In a drone's spray atomizer, liquid must get from a fixed inlet down inside a hollow spinning shaft to its outlet holes. This part leads it there without touching the shaft. Four per aircraft make 4,000 a year.

All heights are on the shaft's axis, from the middle of its outlet holes, which are 3 mm across. The shaft's bore is 6.8 mm, and its upper end is at z = 48. It turns at up to 15,000 rpm. The inlet above has a reamed 5.05 mm passage from z = 48.5 to 57.8, which then opens in a cone to a 9 mm bore. This holds a valve cartridge from z = 59 up.

Flow is up to 2.5 litres a minute of crop chemicals, some of them corrosive.

The inlet's 5.05 mm passage calls for a 5 mm tube, which leaves 0.9 mm all round to the spinning bore. Stainless 316 tube is stocked in that size and resists the chemicals, so the part is only sawn, deburred and passivated.

A 0.5 mm wall leaves a 4 mm bore. At 2.5 L/min the liquid runs at 41,700 / 12.6 = 3,300 mm/s, which costs little pressure over so short a length.

The tube is 55 mm long. Its lower end stops at z = 2, half a millimetre above the outlet holes, so that it delivers right at them without covering them. Its upper end stops at z = 57, 2 mm below the valve's bore. That leaves 8.5 mm in the passage to bond it, and the rest hangs free.

The part in CadQuery (millimetres):

```python
"""Feed tube. Z is up along the shaft's axis; the middle of the outlet holes, the brief's z = 0, is at JET_Z = -237 here."""

import cadquery as cq

CONTROL_FLOOR = -185
FEED_D = 5

JET_Z = -237
FEED_WALL, FEED_Z = 0.5, (JET_Z + 2, CONTROL_FLOOR + 5)

result = (
    cq.Workplane("XY", origin=(0, 0, FEED_Z[0]))
    .circle(FEED_D / 2)
    .circle(FEED_D / 2 - FEED_WALL)
    .extrude(FEED_Z[1] - FEED_Z[0])
)
```
